Face of the control panel on a home therapy device: it covers the panel round two knobs and a switch and carries the knobs' scales. Measure from the panel's centre, in mm.

- Lies in a recess with a flat floor 170 x 68, corners R8, 2 deep; stuck down.
- Switch at the centre, with a 21 x 15 bezel that seats on the panel itself.
- Knob axes at x = ±52. Round each, a nut 10 across flats stands on the panel, and a key hole in the panel reaches 9.2 from the axis.
- Knobs are 42 across and cover everything below them; they turn 150° each way from the top.
- Left scale: 1 to 9 seconds. Right scale: 5 to 35 minutes in fives.
- Marks must survive years of wiping and fingertips.
- 8,000 a year.

A 0.5 mm polyester film lies well below the recess edge and wipes clean. One laser run engraves the marks and then cuts holes and outline, so no cutting die is needed. The marks are 0.3 mm deep, which leaves 0.2 mm of film under them and gives wiping no ink to remove.

The outline is 169 x 67 mm, with 0.5 mm of play on each side. The switch opening, 21.4 x 15.4 mm, clears the bezel by 0.2 mm all round, so the switch clamps the panel and not the film. The recess alone would let the film sit 0.5 mm off centre and reach under the bezel, so it is stuck down round a plug in the switch's hole, with a head of 21.3 x 15.3 mm. Two 20 mm holes clear nuts and key holes, and the knobs hide them.

Each mark is 1.8 x 4 mm and starts 22 mm from the axis, 1 mm outside the knob. Nine marks at 36° span 288° of the 300° travel. The minutes take seven marks at 45°; an eighth stands at the bottom, between the stops, and has no value.

With bare marks, a user couldn't read a time or tell seconds from minutes. So the laser run also engraves each value beside its mark, 3 mm high and centred 29 mm from the axis, and "s" and "min" at the same size, centred 29 mm below the left and right axes. All are as deep as the marks. The values rise clockwise and stand upright, between the marks' ends, 26 mm from the axis, and the film's edge, which comes within 32.5 mm of it.

CAD program (CadQuery, mm):

```python
"""Overlay."""

import cadquery as cq

BEZEL_W = 186
BEZEL_H = 84
BEZEL_RIM = 8
OVERLAY_T = 0.5
KNOB_X = 52
DIALS = ((9, 36), (8, 45))  # ticks and their pitch: 1 to 9 seconds; 5 to 35 minutes, with an eighth tick between the two stops
TICK_R, TICK_L, TICK_W, TICK_DEPTH = 22, 4, 1.8, 0.3
FIGURE_R, FIGURE_FONT = 29, 4.2  # a font of this size has figures 3 high
ROCKER_BEZEL = (21, 15)
OVERLAY, OVERLAY_CUT, OVERLAY_HOLE = (BEZEL_W - 2 * BEZEL_RIM - 1, BEZEL_H - 2 * BEZEL_RIM - 1, 7.5), (ROCKER_BEZEL[0] + 0.4, ROCKER_BEZEL[1] + 0.4), 20
TICKS = [
    cq.Location((side * KNOB_X, 0, 0), (0, 0, 1), (k - count // 2) * pitch) * cq.Location((0, TICK_R, 0))
    for side, (count, pitch) in zip((-1, 1), DIALS)
    for k in range(count)
]
VALUES = (*range(9, 0, -1), "min", *range(35, 0, -5))  # one for each tick; these run anticlockwise, and the minutes' first is the one at the bottom
FIGURES = [
    ("s", (-KNOB_X, -FIGURE_R)),
    *[(str(value), (tick * cq.Location((0, FIGURE_R - TICK_R, 0))).toTuple()[0][:2]) for value, tick in zip(VALUES, TICKS)],
]

overlay = (
    cq.Workplane("XY")
    .box(OVERLAY[0], OVERLAY[1], OVERLAY_T, centered=(True, True, False))
    .edges("|Z")
    .fillet(OVERLAY[2])
    .faces(">Z")
    .workplane(origin=(0, 0, OVERLAY_T))
    .rect(*OVERLAY_CUT)
    .cutThruAll()
    .pushPoints([(-KNOB_X, 0), (KNOB_X, 0)])
    .hole(OVERLAY_HOLE)
)

floor = OVERLAY_T - TICK_DEPTH
bar = (
    cq.Workplane("XY")
    .box(TICK_W, TICK_L, TICK_DEPTH, centered=(True, False, False))
    .translate((0, 0, floor))
    .val()
)
engraving = [bar.moved(tick) for tick in TICKS]
for figure, (x, y) in FIGURES:  # upright
    text = cq.Compound.makeText(figure, FIGURE_FONT, TICK_DEPTH)
    middle = text.BoundingBox().center
    engraving.append(text.translate(cq.Vector(x - middle.x, y - middle.y, floor)))

result = overlay.cut(cq.Compound.makeCompound(engraving))
```
